We need the members that tie the front and rear corner posts of a welded steel cabinet together, one at the top and one at the bottom of each side. The posts are 40 mm square and their facing sides are 670 mm apart. Sheet panels lie flush with the posts outside, and the top and floor sheets are welded to these members, so they must line up with the posts on every face.

A robot on the cabinet pushes it back and forth with up to 250 N, shared by the two sides. The top and bottom members are 510 mm apart, centre to centre. The frame is welded all round and then powder coated. It stands indoors. Quantity: 1200 a year.

The part closes a 670 mm gap between 40 mm posts and keeps the side frame square. Square tube of 40 x 40 x 2 mm in S235 lines up with the posts on all faces and welds to them without preparation, so the part is a straight saw cut at 670 mm.

Each side takes 125 N. Shared by two posts over half of 510 mm, that puts 62.5 x 255 = 16 N m into a corner. The tube's section modulus is about 3,500 mm³, so the stress is below 5 MPa. The wall is therefore set by clean welding, not by strength.

Both ends butt against closed post faces, so the weld would seal the tube. A 4.3 mm hole in the middle of the underside lets hot air out during welding and coating, and is out of sight there.

The part in FreeCAD (millimetres):

```python
"""Side rail."""

import FreeCAD as App
import Part
from FreeCAD import Vector

CABINET_D = 750
TUBE, TUBE_WALL, TUBE_R = 40, 2, 3
OPENING_D = CABINET_D - 2 * TUBE
HINGE_HOLE = 4.3


def rounded_bar(size, radius, length):
    """Square bar along X, centred on the origin, with its long edges rounded."""
    bar = Part.makeBox(length, size, size, Vector(-length / 2, -size / 2, -size / 2))
    long_edges = [e for e in bar.Edges if e.BoundBox.XLength > length / 2]
    return bar.makeFillet(radius, long_edges)


def square_tube(length):
    outer = rounded_bar(TUBE, TUBE_R, length)
    inner = rounded_bar(TUBE - 2 * TUBE_WALL, TUBE_R - TUBE_WALL, length)
    return outer.cut(inner)


rail = square_tube(OPENING_D)
rail = rail.cut(Part.makeCylinder(HINGE_HOLE / 2, TUBE_WALL, Vector(0, 0, -TUBE / 2)))  # weld vent

result = rail
Part.show(result)
```
